Front half of a toy drone's tilting camera, 100,000 a year. Origin on the tilt axis; x along it, z along the lens.

- Rear half: joins at z 0; 1.4 x 5 mm screws at y ±6.3, heads at z -2.2, in 3.04 mm sockets open down to z -1.1.
- Camera module: 8.5 mm square, z -0.5 to 4.5; 8.2 mm collar to z 7.6; 7.3 mm lens to z 10.1.
- Bezel: 16.2 mm across, back at z 8.7.
- Bearing: 6.2 mm bore, x -11.6 to -12.8; a 1.3 mm lead passes through.
- Gear wheel: 17 mm over its teeth, x 9.25 to 11.05, with a 4 mm bore to x 13.5. Its 12.4 mm friction washer needs a flat at x 9.15.
- Pinion: 14 mm over its teeth, 14.5 mm behind the axis.
- Pocket: walls at x ±11.57, and 10 mm behind the axis.

It turns from 5° past straight up to 5.3° past straight down, under 11 N mm. The upper stop is 9.96 mm behind the axis, 8.8 mm above it. Shield the wheel from fingers.

Parting the housing on the tilt axis puts half of each journal in each shell, so both halves draw from the mould. ABS with 1.1 mm walls carries the 11 N mm easily.

The barrel is 19 mm across, which leaves 0.5 mm to the pocket's rear wall. The snout's radius is 9.15 mm at its front: 5° past upright its edge reaches 9.15 cos 5° + 9.63 sin 5° = 9.95 mm back, and meets the stop.

On the left, a 3.8 mm stub carries the wheel in a 17.4 mm recess, under a shroud 0.8 mm thick. The shroud ends at z 5, because at full travel the pinion reaches z 4.7 there. A slide forms the recess. It leaves 0.2 mm round the teeth, because the stub has 0.1 mm of play all round in the wheel's 4 mm bore: in a 17.1 mm recess, with 0.05 mm round them, the teeth could rub on the shroud when the friction washer slips. On the right, the 6 mm trunnion has a 4 mm bore with a flared mouth for the lead.

Two 3 mm bosses run 1.1 mm past the joint and locate the rear half. Ribs beside the module keep it from turning. A shallow groove under the bezel takes the glue.

The part in build123d (millimetres):

```python
"""Camera front."""

from math import cos, radians, sin, tan
from build123d import *

DRAFT = 0.6
POCKET_X = 11.5
BARREL_R, BARREL_X, SNOUT_R, SNOUT_TOP, SHELL_WALL = 9.5, 11.1, 9.15, 9.7, 1.1
BEZEL_D = 16.2
BEZEL_SEAT = 8.7
LENS_D = 7.3
TRUNNION_D = 6
TRUNNION_END = 12.6
WHEEL_END = 13.5
COLLAR_D = 8
COLLAR_X = POCKET_X + 0.02
LEAD_WAY = 4
STUB_D, GLUE_R, CAMERA_SPIGOT = 3.8, 7, 0.6
MODULE_W = 8.5
MODULE_FOOT = -0.5
CAMERA_SCREW_Y = 6.3
CAMERA_SCREW_Z = -2.2
GEAR_M = 0.5
WHEEL_TEETH = 32
GEAR_X = 9.25
RECESS_D, RECESS_X, SHROUD_FOOT = GEAR_M * (WHEEL_TEETH + 2) + 0.4, GEAR_X - 0.1, 5  # clears the teeth by more than the wheel's play on its stub
SCREW_L = 5
PILOT = 1.1
BOSS_D = 3


def polar(r, angle, z=0.0):
    return Vector(r * cos(radians(angle)), r * sin(radians(angle)), z)


CAMERA_SCREWS = [(0, CAMERA_SCREW_Y), (0, -CAMERA_SCREW_Y)]


def level(z, down=False):
    return Plane((0, 0, z), x_dir=(1, 0, 0), z_dir=(0, 0, -1 if down else 1))


def radial(angle):
    """The upright plane through the z axis: its x runs outward, its y up."""
    return Plane((0, 0, 0), x_dir=polar(1, angle), z_dir=polar(1, angle - 90))


def block(x0, x1, y0, y1, root, tip, draft=0.0, corner=0.0):
    """A rib or pad that narrows by its draft from the height root to the height tip."""
    with BuildPart() as part:
        with BuildSketch(level(root, tip < root)):
            with Locations(((x0 + x1) / 2, (y0 + y1) / 2 * (-1 if tip < root else 1))):
                RectangleRounded(abs(x1 - x0), abs(y1 - y0), corner) if corner else Rectangle(abs(x1 - x0), abs(y1 - y0))
        extrude(amount=abs(tip - root), taper=draft)
    return part.part


def posts(places, d, root, tip, draft=DRAFT):
    """Round bosses or core pins, d across at the tip."""
    wide, way = d / 2 + abs(tip - root) * tan(radians(draft)), (0, 0, tip - root)
    planes = [Plane((p[0], p[1], root), z_dir=way) for p in map(tuple, places)]
    return [Solid.make_cone(wide, d / 2, abs(tip - root), p) if draft else Solid.make_cylinder(d / 2, abs(tip - root), p) for p in planes]


def holes(places, d, mouth, floor):
    return posts(places, d, mouth, floor, 0)


def shaft_x(d, x0, x1, y=0.0, z=0.0):
    return Solid.make_cylinder(d / 2, abs(x1 - x0), Plane((min(x0, x1), y, z), z_dir=(1, 0, 0)))


def turned(points, angle=0.0, span=360.0):
    """A polygon of (radius, z), revolved about z over span degrees from angle."""
    with BuildPart() as part:
        with BuildSketch(radial(angle)):
            Polygon(*points, align=None)
        revolve(axis=Axis.Z, revolution_arc=span)
    return part.part


def barrel(inset=0.0, snout=True):
    """The half of the camera's body that lies above the tilt axis."""
    r = BARREL_R - inset
    with BuildPart() as part:
        add(shaft_x(2 * r, -BARREL_X, BARREL_X))
        add(block(inset - BARREL_X, RECESS_X - inset, -r - 1, r + 1, 0, BEZEL_SEAT - inset if inset and snout else r + 1, 0.8), mode=Mode.INTERSECT)
        if not inset:
            fillet(part.faces().sort_by(Axis.X)[0].edges().filter_by(GeomType.LINE, reverse=True), 0.4)
        if snout:
            add(posts([(0, 0)], 2 * (SNOUT_R - inset), 0, BEZEL_SEAT - inset if inset else SNOUT_TOP))
            add(block(RECESS_X - inset, BARREL_X, -r, r, -1, SHROUD_FOOT), mode=Mode.SUBTRACT)
    return part.part


def collar(x0, x1):
    """A thrust face, coned so that it leads in between the pocket's walls"""
    return Solid.make_cone(COLLAR_D / 2 + 0.5, COLLAR_D / 2 - 0.4, abs(x1 - x0), Plane((x0, 0, 0), x_dir=(0, 0, -1), z_dir=(x1 - x0, 0, 0)))


def lead_way(grow=0.0):
    """The hollow trunnion's bore, with its bell mouth"""
    r = LEAD_WAY / 2 + grow
    return turned([(0, 0), (r, 0), (r, TRUNNION_END - 0.5), (r + 0.3, TRUNNION_END), (r + 0.3, TRUNNION_END + 1), (0, TRUNNION_END + 1)], 180).rotate(Axis.Y, -90)


def camera_shell(snout):
    """Half of the camera's body, with half of the trunnion and of the stub on which the tilt wheel slips."""
    with BuildPart() as journals:
        add([collar(0.1 - BARREL_X, -COLLAR_X), shaft_x(TRUNNION_D, -TRUNNION_END, 1 - BARREL_X), shaft_x(STUB_D, GEAR_X - 1, WHEEL_END - 0.2)])
        chamfer(journals.faces().sort_by(Axis.X)[-1].edges(), 0.3)
        split(bisect_by=Plane.XY)
    with BuildPart() as part:
        add(barrel(snout=snout))
        add(journals.part)
        add([barrel(SHELL_WALL, snout), lead_way()], mode=Mode.SUBTRACT)
    return part.part


with BuildPart() as shroud:  # over the tilt wheel; it ends where the pinion passes
    add(shaft_x(2 * BARREL_R, RECESS_X - 0.5, BARREL_X))
    fillet(shroud.faces().sort_by(Axis.X)[-1].edges(), 0.4)
    split(bisect_by=level(SHROUD_FOOT))
with BuildPart() as part:
    add(camera_shell(True))
    add(shroud.part)
    add(shaft_x(RECESS_D, RECESS_X, BARREL_X + 1) - block(0, 20, -10, 10, -10, SHROUD_FOOT - 1), mode=Mode.SUBTRACT)
    add(posts(CAMERA_SCREWS, BOSS_D, BEZEL_SEAT - 0.5, MODULE_FOOT - CAMERA_SPIGOT, 0.8))  # their ends pilot the rear half
    chamfer(part.faces().group_by(Axis.Z)[0].edges(), 0.2)
    for y in (1, -1):  # ribs that tie the bosses to the wall and keep the module from turning
        add(block(-1.4, 1.4, y * (MODULE_W / 2 + 0.05), y * (SNOUT_R - 0.5), BEZEL_SEAT - 0.5, 0, 0.8))
    add(holes([(0, 0)], BEZEL_D + 0.2, SNOUT_TOP, BEZEL_SEAT) + holes([(0, 0)], LENS_D + 0.1, BEZEL_SEAT, BEZEL_SEAT - 2), mode=Mode.SUBTRACT)
    # A groove for the glue and the bezel's gate mark
    add(turned([(GLUE_R - 0.8, BEZEL_SEAT), (GLUE_R - 0.65, BEZEL_SEAT - 0.13), (GLUE_R + 0.65, BEZEL_SEAT - 0.13), (GLUE_R + 0.8, BEZEL_SEAT)]), mode=Mode.SUBTRACT)
    add(holes(CAMERA_SCREWS, PILOT, MODULE_FOOT - CAMERA_SPIGOT, CAMERA_SCREW_Z + SCREW_L + 0.8), mode=Mode.SUBTRACT)

result = part.part
```
